Background: sheet covers 2 mm thick close the long sides of a flat transport robot. Ribs under them hold their shape and take their screws.

Requirements (x from the robot's centreline, heights from the floor):
- Follow the covers' inside: upright at x = 713, sloping inward from height 260.5 to x = 649 at 314, then level.
- Stand on a ledge at height 175, and end at a rail whose edge is at x = 380, top at 314.
- M5 cover screws enter from above at x = 568. Where two covers meet on a rib, there is one screw 20 mm to each side of its middle; elsewhere a single screw in the middle.
- Carry part of a 14 kg cover, and a hand leaning on it with 300 N.
- 480 a year, one version for all places. Damp and salt.

One version has to serve both the joints between covers and the single screws. So the level part has three M5 threads in a row, at -20, 0 and +20 mm, and each place uses those it needs. A width of 70 mm gives both covers at a joint a proper seat.

The rib is laser-cut from 5 mm S235 and folded to the cover's inner outline. Five millimetres hold six turns of an M5 thread, which saves weld nuts. It is also stiff enough: 300 N in the middle of the 333 mm between upright and rail gives at most 25 N m, and through the three holes 25,000 / (55 x 25 / 6) = 109 MPa.

Both ends are cut square, to be welded to ledge and rail.

The part in build123d (millimetres):

```python
"""Side rib. Follows the inside of the cover from the ledge to the rail."""

import math
from build123d import *

LEDGE_Z = 175
SKIN = 2
DECK_Z = 316
DECK_X = 650
WALL_X = 715
SLOPE = 40
SHOULDER_Z = DECK_Z - (WALL_X - DECK_X) * math.tan(math.radians(SLOPE))
UNDER_DECK = DECK_Z - SKIN
SEAM_X = 340
SEAM_Y = 850
RIB_SCREW_X = 568
END_SCREWS = (870, 1200, 1510)
RIB_T = 5
RAIL_W = 80
SIDE_RIB_W = 70
HIGH = (Align.CENTER, Align.CENTER, Align.MAX)


def level(z):
    return Plane.XY.offset(z)


SIDE_RIB_SCREWS = (SEAM_Y - END_SCREWS[0], 0, END_SCREWS[0] - SEAM_Y)


def holes(plane, points, d, depth):
    """Holes that go from the plane against its normal."""
    with Locations(plane), Locations(*points):
        Cylinder(d / 2, depth, align=HIGH, mode=Mode.SUBTRACT)


def corner_at(sketch, point):
    return sketch.vertices().sort_by_distance((*point, 0))[0]


def strip(corners, t, r):
    """Section of a folded sheet: one face follows the corners, the metal lies to their left, and r is the inner radius."""
    front = [Vector(c) for c in corners]
    ways = [(b - a).normalized() for a, b in zip(front, front[1:])]
    lefts = [Vector(-w.Y, w.X) for w in ways]
    back = [p + (m + n) * (t / (1 + m.dot(n))) for p, m, n in zip(front, [lefts[0], *lefts], [*lefts, lefts[-1]])]
    with BuildSketch() as section:
        Polygon(*[(p.X, p.Y) for p in front + back[::-1]], align=None)
        for p, q, a, b in zip(front[1:], back[1:], ways, ways[1:]):
            outer, inner = (p, q) if a.cross(b).Z > 0 else (q, p)
            fillet(corner_at(section, (inner.X, inner.Y)), r)
            fillet(corner_at(section, (outer.X, outer.Y)), r + t)
    return section.sketch


x = WALL_X - SKIN
shoulder = (x, SHOULDER_Z - SKIN * math.tan(math.radians(90 - SLOPE) / 2))
edge = (DECK_X - SKIN * math.tan(math.radians(SLOPE) / 2), UNDER_DECK)
with BuildPart() as rib:
    section = strip([(x, LEDGE_Z), shoulder, edge, (SEAM_X + RAIL_W / 2, UNDER_DECK)], RIB_T, RIB_T)
    extrude(Plane.XZ * section, amount=SIDE_RIB_W / 2, both=True)
    holes(level(UNDER_DECK), [(RIB_SCREW_X, y) for y in SIDE_RIB_SCREWS], 5, RIB_T)

result = rib.part
```
